This is the rigid rear part of a walking robot's right foot, between ankle, floor and hinged toe. Datum: on the shin's axis at ankle-pivot height, in mm.

- Ankle yoke: base 36 wide, from 57 ahead to 38 behind, underside 32 down; M5 threads 8 to each side, 50 ahead and 32 behind. It pitches ±29° and rolls ±20°, about axes that cross 7 ahead, under a block 58 wide and 40 deep, centred 4 ahead, whose underside is 29 up. Two rods end on the yoke 35 ahead and 17 to each side, level with the datum, in eyes 20 across, and rise ahead of the block.
- Floor: 44 down, under a 3 thick bonded sole.
- Toe pin: 98 ahead, 7 down, centred 3 outward. Its two lugs stand 37.8 to each side of that centre and slope back and down at 45°, with M4 screws 17 and 33 from the pin.
- Toe: a tab 52 wide lands 22 below the pin at 34° of bend. A tongue, 56 wide, 15 long and 8.5 thick, lies behind the pin, on the toe's own 3 thick sole.
- Toe springs: 33 to each side of centre, legs 20 long.
- Load: 1.05 kN at the pin.
- Ten a year.

The shoe is a solid nylon body with pockets, printed from PA12. The pockets point several ways, which would be slow to mill.

The yoke's base drops into a close seat, which takes twist. Under it, 9 mm of nylon is clamped by four M5 screws, countersunk from below. The well above is flared so that the ankle block clears the shoe when the foot rolls and pitches.

At the front, the lugs lie in slanted recesses with two inserts each, so the pin's load also bears on the recess and not only on the screws. A pocket 53 mm wide takes the toe's tab, and its floor ends the bend at 34°. Below it, a recess takes the tongue. As the heel lifts, the shoe rises off the tongue, which stays on the floor behind the pin and keeps the toe flat.

Two narrow slots take the springs' rear legs. A ramp in each, rising 5.5 mm over 9 mm, winds the spring as the toe is pushed on.

The model, in build123d:

```python
"""Right foot."""

import math
from functools import cache
from typing import NamedTuple
from build123d import *

ANKLE_Z = 44
THREAD_PITCH = {2.5: 0.45, 3: 0.5, 4: 0.7, 5: 0.8, 6: 1.0, 8: 1.25}
CLEAR = {2.5: 2.9, 3: 3.4, 4: 4.5, 5: 5.5, 6: 6.6, 8: 9.0}
SINK = {3: 6.72, 4: 8.96, 5: 11.2}  # ISO 10642
INSERT_LENGTH = {2.5: 4, 3: 5, 4: 8, 5: 10}
BUSH_FLANGE = 1
PRINT_GAP = 0.3  # play round a printed piece
PIVOT_Y = -7  # the ankle's two axes cross here; the yoke's sizes count from this point
BAR_Y = -28  # the two rods end here on the yoke, counted from the pivot
YOKE_W = 36
YOKE_Y = (-50, 45)
YOKE_Z = -32
YOKE_SCREWS = [(s * 8, y) for s in (1, -1) for y in (-43, 39)]
SOLE_T = 3
TOE_BASE_T = 8.5
TOE_SEAM = 0.5
TOE_Y = -98
TOE_Z = -7
TOE_X = 3
HEEL_Y = 56
FOOT_ROWS = [
    (-102, -43.5, 49.5, 2, 2.2, 3), (-90, -43, 48.5, 13.5, 2.2, 3), (-78, -42, 46.5, 26, 2.4, 3), (-66, -41, 44.5, 34.5, 2.8, 3),
    (-40, -39, 40.5, 34, 3.4, 1), (0, -36, 36, 26, 4, 0), (25, -31.5, 31.5, 24, 4, 0), (42, -25, 25, 19, 3.5, 0),
    (51, -16, 16, 7, 3, 0), (HEEL_Y, -5, 5, -22, 2.4, 0)
]
FOOT_WELL = [(33, -68, 17), (31, -5, 60), (20, 41, 12)]  # half width, y, radius
INSTEP_Y = -90
STEP_Z = -15.2  # the foot's ledge under the toe pin
ROLL_RELIEF, ROLL_RELIEF_Y = [(23, -10), (35, 5), (51, 50)], (-46, 35)
TOE_PIN = [(14, 30), (10, 36.5), (8, 43.5)]  # diameter, half length
TOE_TAB = (52, 31, 1)  # the stop tab, from the toe pin: width, reach, top
TOE_STOP = 22  # the tab lands flat on a floor so far under the pin
TOE_HEEL = (56, 15, 4)  # a tongue behind the pin keeps the toe flat at push-off: width, length, corner radius
LUG_R = 7.5
LUG_SLANT = 45
LUG_SCREWS = (17, 33)
TOE_PLAY = 0.3
SPRING_WIRE = 1.5
SPRING_D = 13
SPRING_LEG = 20
SPRING_SLOT = 7.4
SPRING_RAMP = (9, 5.5)  # winds a spring up as the toe goes on: length, rise


def facing(way, at):
    """The plane of a face that looks along way; its x and y are the two other axes, in their order."""
    sign, axis = (1 if way[0] == "+" else -1), "xyz".index(way[1])
    normal = Vector(*[sign * (k == axis) for k in range(3)])
    across = Vector(0, 1, 0) if axis == 0 else Vector(1, 0, 0)
    up = Vector(0, 1, 0) if axis == 2 else Vector(0, 0, 1)
    return Flank(normal * sign * at, across, up, normal)


class Flank(NamedTuple):
    """A flat side of a piece, with the two directions in which its points are given."""

    origin: Vector
    across: Vector
    up: Vector
    normal: Vector

    def spots(self, points, below=0):
        return [
            Plane(self.origin + self.across * u + self.up * v - self.normal * below, self.across, self.normal).location
            for u, v in points
        ]


class Holes(NamedTuple):
    """A pattern of holes in a face; d is the thread's size where they are tapped."""

    name: str
    face: Flank
    points: list
    d: float
    depth: float
    blind: bool = False
    tapped: bool = False
    reamed: bool = False
    counter: tuple = None  # diameter, depth
    sink: float = None

    @property
    def core(self):
        return round(self.d - THREAD_PITCH[self.d] + 1e-6, 1) if self.tapped else self.d

    @property
    def drilled(self):
        return self.depth + (2 * THREAD_PITCH[self.d] if self.tapped and self.blind else 0)


def turned(profile):
    """A solid of revolution about z, from (radius, z) points."""
    return Solid.revolve(Face(Wire.make_polygon([(r, 0, z) for r, z in profile])), 360, Axis.Z)


def drill(*patterns):
    """Cuts hole patterns from the piece that is being built."""
    for h in patterns:
        r = h.d / 2
        if h.counter:
            mouth = [(h.counter[0] / 2, 0), (h.counter[0] / 2, -h.counter[1]), (r, -h.counter[1])]
        else:
            mouth = [(h.sink / 2, 0), (r, r - h.sink / 2)] if h.sink else [(r, 0)]
        foot = [(r, -h.depth)] + ([(h.core / 2, -h.depth), (h.core / 2, -h.drilled)] if h.drilled > h.depth else [])
        tool = turned([(0, 0), *mouth, *foot, (0, -h.drilled - 0.3 * h.core * h.blind)])
        add([spot * tool for spot in h.face.spots(h.points)], mode=Mode.SUBTRACT)


def sunk(name, face, points, thread, depth):
    return Holes(name, face, points, CLEAR[thread], depth, sink=SINK[thread])


def insert_seats(face, points, thread, beyond=3):
    return Holes("inserts", face, points, thread + 1, INSERT_LENGTH[thread] + beyond)


def slab(sketch, way, start, end, mode=Mode.ADD):
    """Extrudes an outline along the axis way ("x", "y" or "z") from start to end; it is drawn in the two other axes."""
    plane, sign = {"x": (Plane.YZ, 1), "y": (Plane.XZ, -1), "z": (Plane.XY, 1)}[way]
    return extrude(plane.offset(sign * start) * sketch, end - start, dir=plane.z_dir * sign, mode=mode)


def block(x, y, z, mode=Mode.ADD):
    """A box between two values of each axis."""
    with Locations((sum(x) / 2, sum(y) / 2, sum(z) / 2)):
        Box(abs(x[1] - x[0]), abs(y[1] - y[0]), abs(z[1] - z[0]), mode=mode)


def pads(width, height, radius=0, points=((0, 0),), turn=0):
    with BuildSketch() as sketch:
        with Locations(*points):
            RectangleRounded(width, height, radius, rotation=turn) if radius else Rectangle(width, height, rotation=turn)
    return sketch.sketch


def outline(points):
    """A polygon; a third number rounds that corner."""
    with BuildSketch() as sketch:
        with BuildLine():
            Polyline(*[p[:2] for p in points], close=True)
        make_face()
        for x, y, *radius in points:
            if radius:
                fillet(sketch.vertices().sort_by_distance((x, y, 0))[0], radius[0])
    return sketch.sketch


def both_sides(points):
    """A right half, with its mirror image after it."""
    return points + [(-p[0], *p[1:]) for p in reversed(points)]


def keyhole(radius, width, reach, blend=0, round_end=False):
    """A disc with an arm that runs along y to reach."""
    with BuildSketch() as sketch:
        Circle(radius)
        straight = reach - math.copysign(width / 2, reach) * round_end
        with Locations((0, straight / 2)):
            Rectangle(width, abs(straight))
        if round_end:
            with Locations((0, straight)):
                Circle(width / 2)
        if blend:
            fillet(
                [v for v in sketch.vertices() if abs(abs(v.X) - width / 2) < 1e-6 and abs(math.hypot(v.X, v.Y) - radius) < 1e-6],
                blend
            )
    return sketch.sketch


def even(rows, count):
    """Rows at even steps, on curves that pass through the given ones and never overshoot them."""
    steps = [math.hypot(b[0] - a[0], max(abs(v - u) for u, v in zip(a[1:4], b[1:4]))) for a, b in zip(rows, rows[1:])]
    rates = [[(v - u) / h for u, v in zip(a, b)] for a, b, h in zip(rows, rows[1:], steps)]
    slopes = [
        rates[0], *([2 * p * q / (p + q) if p * q > 0 else 0 for p, q in zip(a, b)] for a, b in zip(rates, rates[1:])), rates[-1]
    ]
    out = []
    for i in range(count):
        s, k = i * sum(steps) / (count - 1), 0
        while k < len(steps) - 1 and s > steps[k]:
            s, k = s - steps[k], k + 1
        t, h = s / steps[k], steps[k]
        out.append(
            [
                (1 + 2 * t) * (1 - t) ** 2 * a + t * (1 - t) ** 2 * h * p + t * t * (3 - 2 * t) * b + t * t * (t - 1) * h * q
                for a, b, p, q in zip(rows[k], rows[k + 1], slopes[k], slopes[k + 1])
            ]
        )
    return out


def oval(fullness, angles):
    """Points of a unit superellipse: fullness 2 is a circle, 6 nearly a square."""
    rays = [(math.cos(math.radians(a)), math.sin(math.radians(a))) for a in angles]
    return [(c / r, s / r) for c, s in rays for r in [(abs(c) ** fullness + abs(s) ** fullness) ** (1 / fullness)]]


def arch(y, x0, x1, floor, top, fullness, crest):
    """A foot's section at y: upright at the floor, round above, with its crest shifted inward."""
    half, high = (x1 - x0) / 2, top - floor
    points = [Vector((x0 + x1) / 2 + half * u - crest * v * v, y, floor + high * v) for u, v in oval(fullness, range(0, 181, 15))]
    curve = Edge.make_spline(
        points, [Vector(0, 0, high * math.pi / 12), Vector(0, 0, -high * math.pi / 12)], parameters=list(range(13)), scale=False
    )
    return Wire([curve, Edge.make_line(points[-1], points[0])])


FOOT_FLOOR = SOLE_T - ANKLE_Z
LUG_X = TOE_PIN[1][1] + TOE_PLAY + BUSH_FLANGE
SPRING_X = (TOE_PIN[0][1] + TOE_PIN[1][1]) / 2
LUG_SPOTS = [(TOE_Y + r * math.cos(math.radians(LUG_SLANT)), TOE_Z - r * math.sin(math.radians(LUG_SLANT))) for r in LUG_SCREWS]
SPRING_FLOOR = TOE_Z - (SPRING_D + SPRING_WIRE) / 2
SHOE_SCREWS = [(x, PIVOT_Y + y) for x, y in YOKE_SCREWS]


def lug_outline(gap=0):
    """The eye lies at the origin, the arm along y."""
    return keyhole(LUG_R + gap, 11 + 2 * gap, LUG_SCREWS[1] + 5.5 + gap, 6, round_end=True)


def toe_heel_outline(middle, gap=0):
    width, length, radius = TOE_HEEL
    return pads(width + 2 * gap, 2 * (length + gap), radius + gap, [(middle, TOE_Y)])


def spring_slot(side):
    return [TOE_X + side * SPRING_X + s * SPRING_SLOT / 2 for s in (-1, 1)]


@cache
def make_left_foot():
    """A shoe with a well for the ankle; its front face stops the toe at rest, and a pocket's floor stops the toe's tab."""
    (tab_w, _, top), (ramp, rise), tunnel = TOE_TAB, SPRING_RAMP, TOE_Y + SPRING_LEG + 2
    spring_way = [
        (TOE_Y, SPRING_FLOOR - rise), (TOE_Y + ramp, SPRING_FLOOR), (tunnel, SPRING_FLOOR), (tunnel, SPRING_FLOOR + 2.4),
        (TOE_Y, SPRING_FLOOR + 2.4)
    ]
    with BuildPart() as foot:
        add(Solid.make_loft([arch(y, x0, x1, FOOT_FLOOR, *rest) for y, x0, x1, *rest in even(FOOT_ROWS, 22)]))
        block((-60, 60), (-120, TOE_Y), (-50, 50), Mode.SUBTRACT)
        slab(outline([(-120, STEP_Z), (INSTEP_Y, STEP_Z, 6), (INSTEP_Y, 50), (-120, 50)]), "x", -60, 60, Mode.SUBTRACT)
        # The well, flared for the ankle's roll, and the yoke's seat in its floor
        slab(outline(both_sides(FOOT_WELL)), "z", YOKE_Z + 2, 50, Mode.SUBTRACT)
        slab(outline(both_sides(ROLL_RELIEF)), "y", *ROLL_RELIEF_Y, Mode.SUBTRACT)
        slab(pads(YOKE_W + 0.4, YOKE_Y[1] - YOKE_Y[0] + 0.4, points=[(0, PIVOT_Y + sum(YOKE_Y) / 2)]), "z", YOKE_Z, 50, Mode.SUBTRACT)
        # Room for the toe's tab and tongue, and seats for its lugs and springs
        tab_room = pads(tab_w + 1, TOE_STOP + top + 0.5, 0.5, [(TOE_X, TOE_Z + (top + 0.5 - TOE_STOP) / 2)])
        slab(tab_room, "y", TOE_Y, PIVOT_Y + BAR_Y, Mode.SUBTRACT)
        slab(toe_heel_outline(TOE_X, TOE_SEAM), "z", FOOT_FLOOR, FOOT_FLOOR + TOE_BASE_T + PRINT_GAP, Mode.SUBTRACT)
        slab(pads(tab_w + 1, TOE_HEEL[1], points=[(TOE_X, TOE_Y)]), "z", FOOT_FLOOR, STEP_Z, Mode.SUBTRACT)
        for s, way in ((1, "+x"), (-1, "-x")):
            slab(
                Pos(TOE_Y, TOE_Z) * Rot(0, 0, -90 - LUG_SLANT) * lug_outline(0.15), "x", TOE_X + s * LUG_X, s * 60, Mode.SUBTRACT
            )
            drill(insert_seats(facing(way, TOE_X + s * LUG_X), LUG_SPOTS, 4, 1.5))
            slab(outline(spring_way), "x", *spring_slot(s), Mode.SUBTRACT)
        drill(sunk("yoke screws", facing("-z", FOOT_FLOOR), SHOE_SCREWS, 5, YOKE_Z - FOOT_FLOOR))
    return foot.part


piece = make_left_foot()

with BuildPart() as other:
    add(piece.mirror(Plane.YZ))

result = other.part
```
